An intermediate shaft in a robot's forearm gearbox takes up to 192 N m from a keyed wheel and passes it to a slower one, at up to 560 rpm in oil. Measured from the shoulder of its front bearing, the driving wheel (25 mm bore, 8 mm keyway) sits at 23 to 43 mm, the driven wheel (module 2, 86 teeth, 104 mm away between centres, to turn 4.8 times slower) lies at 69 to 98 mm, and the rear bearing's shoulder is at 100 mm; both bearings are taper rollers, 20 mm in the bore and 15.25 mm wide. The shop cuts and hardens gears but cannot grind their flanks, and it needs 1,000 shafts a year.

The ratio and centre distance call for a pinion of 18 teeth, whose root circle is only 31 mm across. On a keyed 25 mm shaft the keyway's roof would lie 15.6 mm from the axis, outside the 15.5 mm root radius. So the teeth are cut on the shaft itself.

It is 16MnCr5, turned, hobbed and case-hardened. The round seats are then ground, and the flanks stay as hardened, with 0.07 mm taken off each tooth so that the mesh still runs free.

The pinion is 30 mm wide, 1 mm more than its wheel. A 30 mm shoulder locates the driving wheel, whose seat is 25.03 mm for a press fit, with a key seat 4.2 mm deep. Twist there is 16 × 192,000 / (π × 25³) = 63 MPa, before the key seat's notch is counted. The bearing seats are 20.02 mm, so the inner rings are pressed on.

The model, in build123d:

```python
"""Fast shaft, along z. The front bearing's shoulder is at z = -204, and distances from it to the wheels and the rear bearing run toward -z."""

import math
from dataclasses import dataclass
from build123d import *

BASE = Location()
STOCK = 4  # on the machined faces of large castings
SMALL_STOCK = 2.5
TIGHT = 0.03  # on the diameter of every shaft that is pressed in
SNUG = 0.02  # on the diameter of bearing seats: m5 on shafts, N7 in housings
WAYS = {"+x": (1, 0, 0), "-x": (-1, 0, 0), "+y": (0, 1, 0), "-y": (0, -1, 0), "+z": (0, 0, 1), "-z": (0, 0, -1)}


def face(way, x=0, y=0, z=0):
    """The plane through a point that looks the given way."""
    return Plane((x, y, z), (0, 1, 0) if "x" in way else (1, 0, 0), WAYS[way])


def upright(plane):
    """1 or -1: points on a face are given along the piece's own two other axes, whichever way the face looks."""
    return 1 if sum(plane.y_dir) > 0 else -1


def polar(radius, angle, about=(0, 0)):
    return about[0] + radius * math.cos(math.radians(angle)), about[1] + radius * math.sin(math.radians(angle))


def closed(arcs):
    """The face inside arcs (start, middle, end) and sharp corners (point,), joined by straight lines."""
    edges = []
    for this, following in zip(arcs, arcs[1:] + arcs[:1]):
        if len(this) == 3:
            edges.append(Edge.make_three_point_arc(*this))
        if (this[-1] - following[0]).length > 1e-6:
            edges.append(Edge.make_line(this[-1], following[0]))
    flat = Face(Wire(edges))
    return flat if flat.normal_at().Z > 0 else -flat


def outline(corners):
    """A flat face through corners (u, v) or (u, v, radius)."""
    points, arcs = [Vector(*c[:2]) for c in corners], []
    for k, (corner, p) in enumerate(zip(corners, points)):
        if len(corner) == 2:
            arcs.append((p,))
            continue
        a, b = (points[k - 1] - p).normalized(), (points[(k + 1) % len(points)] - p).normalized()
        half, radius = math.acos(a.dot(b)) / 2, corner[2]
        back = radius / math.tan(half)
        arcs.append((p + a * back, p + (a + b).normalized() * (radius / math.sin(half) - radius), p + b * back))
    return closed(arcs)


def oblong(u0, u1, v0, v1, radius=0):
    return outline([(u, v, radius) if radius else (u, v) for u, v in ((u0, v0), (u1, v0), (u1, v1), (u0, v1))])


def belt(wheels, inset=0):
    """The face inside a belt laid anticlockwise round circles (u, v, radius)."""
    leaves = [math.degrees(math.atan2(b[1] - a[1], b[0] - a[0]) - math.acos((a[2] - b[2]) / math.dist(a[:2], b[:2]))) for a, b in zip(wheels, wheels[1:] + wheels[:1])]
    wraps = [(leaves[k - 1], (leaves[k] - leaves[k - 1]) % 360) for k in range(len(wheels))]
    return closed([tuple(Vector(*polar(w[2] - inset, start + wrap * f, w)) for f in (0, 0.5, 1)) for w, (start, wrap) in zip(wheels, wraps)])


def disc(across, u=0, v=0):
    return Face(Wire.make_circle(across / 2, Plane((u, v, 0))))


def level(axis, height):
    """The plane square to an axis; on it (u, v) are the two other axes in their order."""
    return {"x": face("+x", x=height), "y": face("-y", y=height), "z": face("+z", z=height)}[axis]


def slab(axis, shape, start, end, edge=0, mode=Mode.ADD, at=BASE):
    """Extrudes a shape along an axis. edge: the radius round both ends, or (at start, at end)."""
    way = Vector(WAYS["+" + axis])
    solid = Solid.extrude(level(axis, start) * shape, way * (end - start))
    for radius, height in zip(edge if isinstance(edge, tuple) else (edge, edge), (start, end)):
        if radius:
            solid = solid.fillet(radius, [e for e in solid.edges() if all(abs((e @ t).dot(way) - height) < 1e-4 for t in (0, 0.5, 1))])
    add(at * solid, mode=mode)


def turned(profile, plane=Plane.XY, mode=Mode.ADD):
    """Revolves corners (radius, height) or (radius, height, fillet) about the plane's normal."""
    revolve(plane.location * (Plane.XZ * outline(profile)), Axis(plane.origin, plane.z_dir), mode=mode)


def boss(plane, across, height, stock=SMALL_STOCK):
    """A cast boss with draft, whose machined top is the plane."""
    turned([(0, -height), (across / 2 + 0.05 * height, -height), (across / 2, stock), (0, stock)], plane)


def steps(*lands):
    """A turned contour from lands (diameter, from, to) or (diameter, from, to, chamfer at from, chamfer at to). Chamfers of bores are negative."""
    points = []
    for across, start, end, *chamfers in lands:
        first, last = chamfers or (0, 0)
        points += [(across / 2 - first, start)] * bool(first) + [(across / 2, start + abs(first)), (across / 2, end - abs(last))] + [(across / 2 - last, end)] * bool(last)
    return [p for k, p in enumerate(points) if k == 0 or p != points[k - 1]]


@dataclass
class Round:
    """A lathe piece along z: its outside and its bore as (radius, z), both with z rising. A blind bore ends at radius 0."""
    outside: list
    bore: list = ()

    def turn(self):
        low, high = self.outside[0][1], self.outside[-1][1]
        bore = list(self.bore)
        shut_low, shut_high = not bore or bore[0][1] > low, not bore or bore[-1][1] < high
        turned([(0, low)] * shut_low + self.outside + [(0, high)] * shut_high + bore[::-1])


@dataclass
class Mill:
    """A milled face, bore or pocket: all inside shape (a diameter or a flat face) from rise above the plane to depth below it."""
    name: str
    plane: Plane
    shape: object
    depth: float = 0
    rise: float = 0
    cored: object = 0  # the diameter or flat face that is open already
    lead: float = 0

    def tools(self):
        if isinstance(self.shape, Face):
            flat = self.shape if upright(self.plane) > 0 else self.shape.rotate(Axis.X, 180)
            return [Solid.extrude(self.plane.offset(-self.depth) * flat, self.plane.z_dir * (self.depth + self.rise + 0.5))]
        r, top = self.shape / 2, self.rise + 0.5
        mouth = [(r, -self.lead), (r + self.lead + top, top)] if self.lead else [(r, top)]
        return [self.plane * Solid.revolve(Plane.XZ * outline([(0, -self.depth), (r, -self.depth), *mouth, (0, top)]), 360, Axis.Z)]


def machine(cuts):
    if cuts:
        add([tool for cut in cuts for tool in cut.tools()], mode=Mode.SUBTRACT, clean=False)


@dataclass
class Gear:
    module: float
    count: int
    start: float
    end: float
    backlash: float = 0.06

    @property
    def pitch_radius(self):
        return self.module * self.count / 2

    @property
    def tip(self):
        return self.module * (self.count + 2)

    def hob(self):
        """Cuts involute teeth of 20 degrees, with a tooth on +x."""
        base, root, tip = self.pitch_radius * math.cos(math.radians(20)), self.pitch_radius - 1.25 * self.module, self.tip / 2 + 0.1
        involute = lambda r: math.tan(math.acos(min(base / r, 1))) - math.acos(min(base / r, 1))
        half = lambda r: math.degrees((math.pi * self.module / 2 - self.backlash) / 2 / self.pitch_radius + involute(self.pitch_radius) - involute(r))
        low, arcs = max(base, root), []
        for k in range(self.count):
            flank = lambda r, side: Vector(*polar(r, 360 * k / self.count + side * half(r)))
            radii = (low, 0.55 * low + 0.45 * tip, tip)
            foot = root < low - 0.05
            arcs += [(flank(root, -1),)] * foot + [tuple(flank(r, -1) for r in radii), tuple(flank(r, 1) for r in radii[::-1])] + [(flank(root, 1),)] * foot
        slab("z", Face(disc(self.tip + 2).outer_wire(), [closed(arcs).outer_wire()]), self.start, self.end, mode=Mode.SUBTRACT)


@dataclass(frozen=True)
class Key:
    """A DIN 6885 A parallel key on the +x side of a shaft along z; if paired, a second lies opposite."""
    width: float
    height: float
    length: float
    shaft: float
    middle: float
    paired: bool = False

    @property
    def floor(self):
        return self.shaft / 2 - round(0.6 * self.height, 1)

    @property
    def roof(self):
        return self.floor + self.height + 0.3

    def shape(self, inset=0):
        reach = (self.length - self.width) / 2
        return belt([(0, self.middle - reach, self.width / 2), (0, self.middle + reach, self.width / 2)], inset)

    def seats(self, rise=0.2):
        return [Mill("key seat", face(way).offset(self.shaft / 2), self.shape(), self.shaft / 2 - self.floor, rise) for way in ("+x", "-x")[:1 + self.paired]]

    def broach(self):
        slab("z", oblong(-self.roof * self.paired, self.roof, -self.width / 2, self.width / 2), self.middle - 60, self.middle + 60, mode=Mode.SUBTRACT)


BASE_SOLE = 16
FOOT_CIRCLE = 800
FOOT_SPREAD = 15
FOOT_TOP = 54


def foot():
    """Not used for this shaft: a foot of the robot's base, along +x, with a pad under two screws, a pointed plate, and a rib on each side."""
    u, v = polar(FOOT_CIRCLE / 2, FOOT_SPREAD / 2)
    with BuildPart() as part:
        slab("y", outline([(250, BASE_SOLE, 9), (408, BASE_SOLE, 9), (408, 70, 20), (352, 124, 30), (250, 124, 9)]), -128, 128, 8)
        slab("z", oblong(338, 560, -104, 104, 34), 44, 200, (10, 0), Mode.SUBTRACT)
        slab("z", outline([(345, -118), (412, -118, 20), (535, 0, 36), (412, 118, 20), (345, 118)]), BASE_SOLE + 6, 45, 4)
        slab("z", belt([(u, -v, 42), (u, v, 42)]), -STOCK, BASE_SOLE + 10)
        for side in (-1, 1):
            boss(face("+z", u, side * v, FOOT_TOP), 46, 12)
    return part.part


TOOTH_PLAY = 0.035  # modules off each tooth; with a gear grinder, the flanks would be ground after hardening and run closer
WHEEL_A, PINION_A, WHEEL_B, PINION_B, WHEEL_C, PINION_4 = (Gear(module, *sizes, round(TOOTH_PLAY * module, 3)) for module, *sizes in (
    (3, 83, -261, -209), (3, 20, -262, -208), (2, 86, -302, -273), (2, 18, -302, -272), (1.5, 84, -247, -227), (1.5, 17, -76, -54)))
CASE_FLOOR = -204
COVER_FLOOR = -304
BEARING_B = (20, 47, 15.25)
KEY_B = Key(8, 7, 18, 25, -237)
SHAFT_B_BLANK = Round(steps((BEARING_B[0] + SNUG, COVER_FLOOR - 15, COVER_FLOOR, 1, 0), (27, COVER_FLOOR, PINION_B.start), (PINION_B.tip, PINION_B.start, PINION_B.end, 1, 1), (30, PINION_B.end, WHEEL_C.start),
                            (KEY_B.shaft + TIGHT, WHEEL_C.start, CASE_FLOOR, 0, 0.5), (BEARING_B[0] + SNUG, CASE_FLOOR, CASE_FLOOR + 15, 0, 1)))
blank = SHAFT_B_BLANK
cuts = KEY_B.seats()
gear = PINION_B
keyway = None

with BuildPart() as part:
    blank.turn()
    if gear:
        gear.hob()
    if keyway:
        keyway.broach()
    machine(cuts)

result = part.part
```
